- Top, front and rear of a desk keyboard's case; the lower half forms floor and ends. Length 330 mm, indoor use.
- Datum: desk z = 0, mid-length x = 0, y rearwards. Deck: 4.75° up to the rear, z = 26 at y = 0.
- Caps, 18.05 deep, rims 0.5 under the deck, travel 4. Key widths in 19.05 mm units from x = −157.2, (gaps), at y along the deck:
  - 48.8: 1,(¼),4,(¼),4,(¼),4,(¼),1,(½),1
  - 25, 5.95, −13.1: 15,(½),1
  - −32.15: 14,(¼),Up,(¼),1
  - −51.2: 12½,(¾),3 arrows
  - All arrows sit 4.76 further forward.
- Lower half: outer faces at z = 1.7 are y = 74.0 (leaning 13.25° forwards) and −73.9 (3.75° rearwards). Screw towers at x = ±64, ±159: y = 65.0, z = 15.5; y = −69.3, z = 6. Screws 2.2 mm, entering 6.
- Gaskets 20 x 4 at x = ±45, ±140, y = 64.4, −70.4 along the deck; tops held 4.3 under the deck.
- Rear plug 12.35 x 6.5 at x = 4.75, z = 17.1, moving 0.5.
- 30,000 a year.

One ABS moulding with an even 2.8 mm wall forms the deck and both skirts, so no seam shows from above. The skirts clear the lower half by 0.2 mm.

Nine windows leave 2 mm round the caps at the deck. They are drafted along the mould's opening, which leans 4.75° from the caps' travel, so the gap shrinks to about 1.4 mm at the rear of a pressed cap. Collars reach 5 mm down and hide the rims, which stop at 4.5. The narrowest bars between key groups are 1.8 mm wide.

Eight bosses, Ø4.8 at the tip with Ø1.7 pilots, land on the towers and fix the case's height. Thin ribs press the gaskets without making the deck thick there.

The plug window is 14 x 8.5 mm, leaving 0.8 mm at the sides against 0.5 of movement. A slide forms it.

CAD program (FreeCAD, mm):

```python
"""Bezel."""

import FreeCAD as App
import Part
from FreeCAD import Vector
from math import cos, radians, tan

LENGTH = 330
SLOPE = 4.75  # of the deck, the bezel's top face
DECK_Z = 26  # its height in the middle
DECK_REAR, DECK_FRONT = 70.2, -76
UNDERSIDE, HEM_Z = 1.2, 1.7
SKIRT_LEAN = 8.5
BEZEL_WALL, BEZEL_R, SKIRT_R = 2.8, 7.5, 1.5
DRAFT, FINE_DRAFT = 1, 0.5
WINDOW_MARGIN = 1.5
COLLAR_WALL, COLLAR_DEPTH = 1.2, 5
RIB = 1.2
UNIT = 19.05
KEYS_WIDE = 16.5
NUMBER_ROW_Y = 25
ISLAND = 0.25  # units between blocks of keys
ROWS = [  # units in front of the number row, keys as name:width (_ is a gap)
    (-1 - ISLAND, "Esc _:0.25 F1 F2 F3 F4 _:0.25 F5 F6 F7 F8 _:0.25 F9 F10 F11 F12 _:0.25 Print _:0.5 Delete"),
    (0, "Grave 1 2 3 4 5 6 7 8 9 0 Minus Equal Backspace:2 _:0.5 Home"),
    (1, "Tab:1.5 Q W E R T Y U I O P LBracket RBracket Backslash:1.5 _:0.5 PageUp"),
    (2, "Caps:1.75 A S D F G H J K L Semicolon Quote Enter:2.25 _:0.5 PageDown"),
    (3, "LShift:2.25 Z X C V B N M Comma Dot Slash RShift:1.75 _:0.25 Up _:0.25 End"),
    (4, "LCtrl:1.25 Meta:1.25 LAlt:1.25 Space:6.25 RAlt:1.25 Fn:1.25 _:0.75 Left Down Right"),
]
ARROWS = ("Up", "Left", "Down", "Right")
LAMINATE, PLATE_T = 1.6, 1.5  # the plate is a board's core without copper, as MX-type clips need
PLATE_TOP = -6.5
BOARD_TOP = PLATE_TOP - 5  # MX-type plate mount
GASKET_SIZE, GASKET_T, GASKET_SQUEEZE = (20, 4), 3, 0.8
GASKET_X, GASKET_Y = (-140, -45, 45, 140), (64.4, -70.4)
GASKET_RIBS = 4
GASKET_RIB_PITCH = 5.5
UPPER_SEAT = PLATE_TOP + GASKET_T - GASKET_SQUEEZE
LOWER_SEAT = PLATE_TOP - PLATE_T - GASKET_T + GASKET_SQUEEZE
PORT_X = 4.75
PORT_MOUTH_Y = 69.5
PORT_SHELL_H = 3.2
PORT_WINDOW = (14, 8.5)  # takes a USB-C plug's 12.35 x 6.5 grip
PORT_R = 3
PORT_DEPTH = 10
SCREW_PILOT = 1.7
BOSS_D = 4.8
PILOT_DEPTHS = (13, 11.5)
SCREW_X = (-159, -64, 64, 159)
TOWER_TOPS = (15.5, 6)
DECK = App.Placement(Vector(0, 0, DECK_Z), App.Rotation(Vector(1, 0, 0), SLOPE))


def lay_out():
    """The keys' centres and widths in units."""
    keys = []
    for forward, line in ROWS:
        left = -KEYS_WIDE / 2
        for name, _, width in (word.partition(":") for word in line.split()):
            units = float(width or 1)
            y = NUMBER_ROW_Y - (forward + ISLAND * (name in ARROWS)) * UNIT
            if name != "_":
                keys.append(((left + units / 2) * UNIT, y, units))
            left += units
    return keys


def on_deck(x, y, z):
    """The place of a point given on the deck's axes."""
    return DECK.multVec(Vector(x, y, z))


KEYS = lay_out()
WALL_Y = [on_deck(0, y, LOWER_SEAT).y for y in GASKET_Y]
SCREWS = [(x, y, top) for y, top in zip(WALL_Y, TOWER_TOPS) for x in SCREW_X]
SEAT_RIB_X = [x + (i - (GASKET_RIBS - 1) / 2) * GASKET_RIB_PITCH for x in GASKET_X for i in range(GASKET_RIBS)]
PORT_Z = on_deck(PORT_X, PORT_MOUTH_Y, BOARD_TOP - LAMINATE - PORT_SHELL_H / 2).z


def put_on_deck(shape):
    """A shape drawn on the deck's axes, moved to its place."""
    return shape.transformed(DECK.toMatrix())


def key_field(keys, margin):
    """The area that these keys take, with a margin."""
    blocks = []
    for x, y, units in keys:
        width, depth = units * UNIT + 2 * margin, UNIT + 2 * margin
        blocks.append(Part.makeBox(width, depth, 1, Vector(x - width / 2, y - depth / 2, 0)))
    field = blocks[0].multiFuse(blocks[1:]).removeSplitter()
    return [face for face in field.Faces if face.BoundBox.ZMax < 0.5]


def leaning_outline(rear, front, top):
    """A side outline on the deck's axes: top parallel to the deck, flanks leaning like the skirts."""
    depth = 2 * DECK_Z
    spread = depth * tan(radians(SKIRT_LEAN))
    points = [(front - spread, top - depth), (rear + spread, top - depth), (rear, top), (front, top)]
    return Part.Face(Part.makePolygon([Vector(-LENGTH, y, z) for y, z in points + points[:1]]))


def wedge(inset):
    """The case's body, with top, front and rear set in."""
    step = inset * tan(radians(45 - SKIRT_LEAN / 2))
    outline = leaning_outline(DECK_REAR - step, DECK_FRONT + step, -inset)
    body = outline.extrude(Vector(2 * LENGTH, 0, 0))
    top_edges = [
        edge for edge in body.Edges
        if edge.BoundBox.XLength > LENGTH and edge.BoundBox.ZMin > -inset - 0.1
    ]
    body = body.makeFillet(BEZEL_R - inset, top_edges)

    height = 2 * DECK_Z
    foot = LENGTH / 2
    head = foot - height * tan(radians(FINE_DRAFT))
    points = [(-foot, UNDERSIDE), (foot, UNDERSIDE), (head, UNDERSIDE + height), (-head, UNDERSIDE + height)]
    block = Part.Face(Part.makePolygon([Vector(x, -LENGTH / 2, z) for x, z in points + points[:1]]))
    return put_on_deck(body).common(block.extrude(Vector(0, LENGTH, 0)))


def window_plugs(margin, rise=1):
    """The key windows, set out by a margin and drafted along Z, from the collars' lower edge up through the deck."""
    drop = COLLAR_DEPTH + rise
    plugs = []
    for window in key_field(KEYS, WINDOW_MARGIN + margin):
        top = window.OuterWire
        foot = top.makeOffset2D(-drop * tan(radians(DRAFT)), join=2).Wires[0]
        top = put_on_deck(top.translated(Vector(0, 0, rise)))
        foot = put_on_deck(foot.translated(Vector(0, 0, rise)))
        foot = foot.translated(Vector(0, 0, -drop / cos(radians(SLOPE))))
        plugs.append(Part.makeLoft([top, foot], True, True))
    return plugs


def flared_bar(width, height, length, flare_x, flare_z):
    """A bar along Y from the origin, each side flaring outwards by the given amounts."""
    x, z = width / 2, height / 2
    return Part.makeWedge(-x, 0, -z, -z - flare_z, -x - flare_x, x, length, z, z + flare_z, x + flare_x)


# Screw bosses, gasket ribs and window collars
ribs = []
rib_draft = COLLAR_DEPTH * tan(radians(DRAFT))
for y in GASKET_Y:
    seat = on_deck(0, y, -1)
    for xs, size in ((SEAT_RIB_X, (RIB + 0.2, 2 * GASKET_SIZE[1])), (GASKET_X, (GASKET_SIZE[0], RIB + 0.2))):
        rib = flared_bar(size[0], size[1], COLLAR_DEPTH, -rib_draft, -rib_draft)
        rib = rib.rotated(Vector(0, 0, 0), Vector(1, 0, 0), -90)
        ribs += [rib.translated(seat + Vector(x, 0, 0)) for x in xs]
bezel = ribs[0].multiFuse(ribs[1:])
bezel = bezel.common(
    put_on_deck(Part.makeBox(2 * LENGTH, LENGTH, DECK_Z, Vector(-LENGTH, -LENGTH / 2, UPPER_SEAT)))
)
bosses = [
    Part.makeCone(BOSS_D / 2, BOSS_D / 2 + DECK_Z * tan(radians(FINE_DRAFT)), DECK_Z, Vector(*screw))
    for screw in SCREWS
]
bezel = bezel.multiFuse(bosses + window_plugs(COLLAR_WALL)).common(wedge(BEZEL_WALL / 2))

# Deck and skirts
shell = (
    wedge(0)
    .cut(wedge(BEZEL_WALL))
    .cut(Part.makeBox(2 * LENGTH, LENGTH, HEM_Z, Vector(-LENGTH, -LENGTH / 2, 0)))
    .removeSplitter()
)
hem = [
    edge for edge in shell.Edges
    if edge.BoundBox.XLength > LENGTH / 2 and edge.BoundBox.ZMax < HEM_Z + 0.01
]
hem.sort(key=lambda edge: edge.CenterOfMass.y)
shell = shell.makeFillet(SKIRT_R, [hem[0], hem[-1]])
bezel = bezel.fuse(shell).cut(window_plugs(0))
for y, top, depth in zip(WALL_Y, TOWER_TOPS, PILOT_DEPTHS):
    for x in SCREW_X:
        pilot = Part.makeCone(SCREW_PILOT / 2 + 0.03, SCREW_PILOT / 2 - 0.1, depth, Vector(x, y, top))
        bezel = bezel.cut(pilot)

# Port window, flaring outwards, with conical corners
flare = PORT_DEPTH * tan(radians(DRAFT))
core_w, core_h = (size - 2 * PORT_R for size in PORT_WINDOW)
corner = Part.makeCone(PORT_R, PORT_R + flare, PORT_DEPTH, Vector(0, 0, 0), Vector(0, 0, 1), 90)
corner = corner.rotated(Vector(0, 0, 0), Vector(1, 0, 0), -90)
port_parts = [flared_bar(core_w, PORT_WINDOW[1], PORT_DEPTH, 0, flare)]
for turn, x, z in ((0, 1, -1), (90, -1, -1), (180, -1, 1), (270, 1, 1)):
    turned = corner.rotated(Vector(0, 0, 0), Vector(0, 1, 0), turn)
    port_parts.append(turned.translated(Vector(x * core_w / 2, 0, z * core_h / 2)))
port = flared_bar(PORT_WINDOW[0], core_h, PORT_DEPTH, flare, 0).multiFuse(port_parts).removeSplitter()
bezel = bezel.cut(port.translated(Vector(PORT_X, PORT_MOUTH_Y - 2, PORT_Z)))

result = bezel.removeSplitter()
Part.show(result)
```
